- The steering shaft between a welded wheel yoke and the frame. An electric cable, 7 mm thick, must pass along its axis.
- Datum: the underside of the yoke's 12 mm top plate, whose hole is 50.4 mm. The floor lies 498 mm below.
- Lower seal, for a 55 mm shaft: 37 to 45 mm up.
- Lower taper bearing, bore 45 mm: 52 to 72 mm. Upper one, bore 35 mm: 138 to 156 mm.
- Above it, a loose spacer up to 184 mm, then an M30 × 1.5 self-locking nut, 11 mm high, which sets the bearings' play.
- The wheel pushes at floor level with 1.13 kN, or 2.65 kN when it jams against a kerb.
- It turns 66° each way, by hand.
- One per machine, 150 machines a year.

Bending is greatest at the lower bearing's shoulder, 550 mm above the floor. A jammed wheel gives 2.65 kN × 0.55 m = 1,460 N m there. At 45 mm diameter with a 20 mm bore that is 170 MPa. A 35 mm shaft would see 388 MPa, beyond the yield of S355. So the shaft is thick below and tapers to 35 mm between the bearings, where the moment fades.

It is turned from S355, which also welds well into the yoke. A 50 mm spigot fills the plate, and a 55 mm collar stands on it; the collar carries the seal and the lower bearing. A 1 mm fillet eases its shoulder.

Both bearing seats are 0.02 mm under size, so the cones slide and the nut can set their play. The thread is 18 mm long, with a relief below it.

The bore's chamfered mouths spare the cable.

The part in build123d (millimetres):

```python
"""Spindle. Hollow, with chamfered mouths, for the tiller's cable; M30 x 1.5 at the top."""

from math import radians, sin, tan
from build123d import *

SPINDLE_TOP, SPINDLE_SPIGOT, SPINDLE_COLLAR, SPINDLE_FILLET, SPINDLE_TAPER = 696, 50, 55, 1, (610, 628)  # thickest at the lower bearing, where the wheel bends it most
STEER_BEARINGS, LOWER_BEARING, UPPER_BEARING = (550, 636), (45, 75, 20), (35, 62, 18)  # their undersides; bore, outside and width of a 32009 X and a 32007 X
SPINDLE_NUT, SPINDLE_THREAD, RELIEF, CONE_PLAY = 30, 18, 4, 0.02  # the cones slide on the spindle, so that the nut sets their play
YOKE = 12
YOKE_TOP = 510


def rounded(points, radius=0):
    """A closed wire through corners (u, v), or (u, v, radius of that corner)."""
    corners, runs = [Vector(p[0], p[1]) for p in points], []
    for k, at in enumerate(corners):
        r = points[k][2] if len(points[k]) > 2 else radius
        a, b = (corners[k - 1] - at).normalized(), (corners[(k + 1) % len(corners)] - at).normalized()
        half = radians(a.get_angle(b)) / 2
        runs.append([at + a * (r / tan(half)), at + (a + b).normalized() * (r / sin(half) - r), at + b * (r / tan(half))] if r else [at])
    edges = []
    for run, after in zip(runs, runs[1:] + runs[:1]):
        if len(run) == 3:
            edges.append(Edge.make_three_point_arc(*run))
        if (after[0] - run[-1]).length > 1e-6:
            edges.append(Edge.make_line(run[-1], after[0]))
    return Wire(edges)


def outline(points, plane=Plane.XY, radius=0):
    """A sketch of that outline on the plane, facing the way the plane does."""
    turning = sum(a[0] * b[1] - a[1] * b[0] for a, b in zip(points, [*points[1:], points[0]]))
    return plane * Face(rounded(points if turning > 0 else points[::-1], radius))


def turn(profile, at=Location(), mode=Mode.ADD):
    """Revolves corners (radius, z) about z."""
    add(at * Solid.revolve(outline(profile, Plane.XZ), 360, Axis.Z), mode=mode)


low, bottom, run, nut = STEER_BEARINGS[0], YOKE_TOP - YOKE, SPINDLE_TOP - SPINDLE_THREAD, SPINDLE_NUT / 2
spigot, collar, (big, r) = SPINDLE_SPIGOT / 2, SPINDLE_COLLAR / 2, [(bearing[0] - CONE_PLAY) / 2 for bearing in (LOWER_BEARING, UPPER_BEARING)]
with BuildPart() as p:
    turn([(10, bottom + 3), (13, bottom), (spigot - 1, bottom), (spigot, bottom + 1), (spigot, YOKE_TOP), (collar, YOKE_TOP), (collar, low - 1), (collar - 1, low), (big, low, SPINDLE_FILLET),
          (big, SPINDLE_TAPER[0]), (r, SPINDLE_TAPER[1]), (r, run - RELIEF - 1), (r - 1, run - RELIEF),
          (nut - 1.3, run - RELIEF), (nut - 1.3, run), (nut, run), (nut, SPINDLE_TOP - 1.3), (nut - 1.3, SPINDLE_TOP), (11.5, SPINDLE_TOP), (10, SPINDLE_TOP - 1.5)], Pos(0, 0, -bottom))

result = p.part
```
